This cap closes the lamp shaft on top of a laboratory instrument, admits cooling air from the sides, and comes off whenever the lamp is changed. The shaft's rim is 1 mm sheet, 114 mm wide and 88 mm long, and falls rearward at 21.7°; from the middle of its front edge, two M4 threaded posts end 43 mm left, 17.2 mm behind, 10.4 mm down and 41 mm right, 72.2 mm behind, 24.6 mm down. Below it a metal baffle of 56 x 54 mm, centred 9 mm right and 32 mm behind, has its roof 16.7 mm down and sits over a lamp house expected to reach about 100 °C, still to be tested; 1,000 caps a year are needed.

Heat picks the plastic. The baffle's roof comes within about 7 mm of the cap, above a house near 100 °C, where ABS could soften. Glass-filled, flame-retardant PBT keeps its shape there and can be injection moulded.

The cap is a shallow hood, 15 to 18 mm deep, with 2.5 mm walls that cover the shaft's 1 mm edge with room to spare. Each side has an arched air opening about 72 mm long and 8 mm high. The sides lean inward by 13° and the arches are open at the rim, so the two mould halves can meet in them and no slides are needed.

The posts end at different heights, so each has its own well with a 2.5 mm floor and a 4.5 mm hole. The wells are 8 mm wide, enough for an M4 socket head and its key, and they sink both heads below the sloping top.

The model, in build123d:

```python
"""Chimney cap, drawn in its place on the instrument: x to the right, y rearward, z up.

The middle of the front edge of the shaft's rim lies at (-79, 112.8, 297.7).
"""

from functools import cache
from math import cos, radians, sin, tan
from build123d import *

WIDTH = 390
BACK_TILT = 14.5


def back_z(y):
    return 262 - (y - 79) * tan(radians(BACK_TILT))


CHIMNEY_X = -79
CHIMNEY_W = 114
CHIMNEY_Y = (102, 195)
CHIMNEY_H = (43, 33)
EAVE_FRONT = (CHIMNEY_Y[0] + CHIMNEY_H[0] * sin(radians(BACK_TILT)), back_z(CHIMNEY_Y[0]) + CHIMNEY_H[0] * cos(radians(BACK_TILT)))
EAVE_BACK = (CHIMNEY_Y[1], back_z(CHIMNEY_Y[1]) + CHIMNEY_H[1])
CAP_TOP, CAP_WALL, ARCH = [(194.5, 281), (122, 313)], 2.5, [(187, 267), (155, 290), (117, 295)]
CAP_SCREWS, CAP_BOSS, CAP_POST_L = [(-122, 130), (-38, 185)], 3.5, 35
CAP_SEAT = CAP_BOSS + CAP_POST_L + CAP_WALL
CENTRE, CUT, KEEP = [(0, 0)], Mode.SUBTRACT, Mode.INTERSECT


def outline(points):
    """A face through (x, y) or, with a rounded corner, (x, y, radius)."""
    face = Face(Wire.make_polygon([p[:2] for p in points]))
    for x, y, radius in (p for p in points if len(p) == 3):
        face = face.fillet_2d(radius, [face.vertices().sort_by_distance((x, y, 0))[0]])
    return face if face.normal_at().Z > 0 else -face


def slab(w, l, z0, z1, at=CENTRE, on=Plane.XY, r=0, taper=0, mode=Mode.ADD):
    """Rectangles w x l at z0, drawn to z1."""
    with BuildSketch(on.offset(z0)) as s, Locations(*at):
        RectangleRounded(w, l, r) if r else Rectangle(w, l)
    extrude([face if z1 > z0 else -face for face in s.sketch.faces()], abs(z1 - z0), taper=taper, mode=mode)


def boss(d, z0, z1, at=CENTRE, on=Plane.XY, taper=0, mode=Mode.ADD):
    """Circles of d at z0, drawn to z1."""
    length, feet = abs(z1 - z0), [Plane(on.from_local_coords((x, y, z0)), on.x_dir, on.z_dir * (z1 - z0)) for x, y in at]
    add([Solid.make_cone(d / 2, d / 2 - length * tan(radians(taper)), length, foot) if taper else Solid.make_cylinder(d / 2, length, foot) for foot in feet], mode=mode)


def hole(d, z0, z1, at=CENTRE, on=Plane.XY, taper=0):
    boss(d, z0, z1, at, on, taper, CUT)


def under(points, inset):
    """Keeps what lies under a side outline, less inset."""
    with BuildSketch(Plane.YZ) as s:
        add(outline([(points[0][0], 100), *points, (points[-1][0], 100)]))
        if inset:
            offset(amount=-inset, kind=Kind.INTERSECTION)
    extrude(s.sketch, WIDTH, both=True, mode=KEEP)


@cache
def cap_body(inset):
    """The cap as a solid; with an inset, the room inside it."""
    front, back = (tuple(2 * a - b for a, b in zip(eave, top)) for eave, top in ((EAVE_FRONT, CAP_TOP[1]), (EAVE_BACK, CAP_TOP[0])))
    eaves = Plane((CHIMNEY_X, *EAVE_FRONT), (1, 0, 0), (0, EAVE_FRONT[1] - EAVE_BACK[1], EAVE_BACK[0] - EAVE_FRONT[0]))
    with BuildPart() as p:
        slab(CHIMNEY_W - 2 * inset, 300, 0, 30, on=eaves, taper=13)
        with BuildSketch(Plane.YZ):
            add(outline([front, back, *CAP_TOP]))
            if inset:
                offset(amount=-inset, kind=Kind.INTERSECTION)
        extrude(amount=WIDTH, both=True, mode=KEEP)
    return p.part


@cache
def arches():
    with BuildPart() as p:
        with BuildSketch(Plane.YZ.offset(CHIMNEY_X)):
            with BuildLine():
                ThreePointArc(*ARCH)
                Line(ARCH[2], ARCH[0])
            make_face()
        extrude(amount=CHIMNEY_W / 2 + 1, both=True)
    return p.part


with BuildPart() as wells:
    for x, y in CAP_SCREWS:
        boss(12, back_z(y) + CAP_SEAT - CAP_WALL, 320, [(x, y)], taper=-1)
    under(CAP_TOP[::-1], 1)
with BuildPart() as p:
    add(cap_body(0))
    add([cap_body(CAP_WALL), arches()], mode=CUT)
    add(wells.part)
    for x, y in CAP_SCREWS:
        hole(8, back_z(y) + CAP_SEAT, 320, [(x, y)], taper=-1)
    hole(4.5, 260, 320, CAP_SCREWS)

result = p.part
```
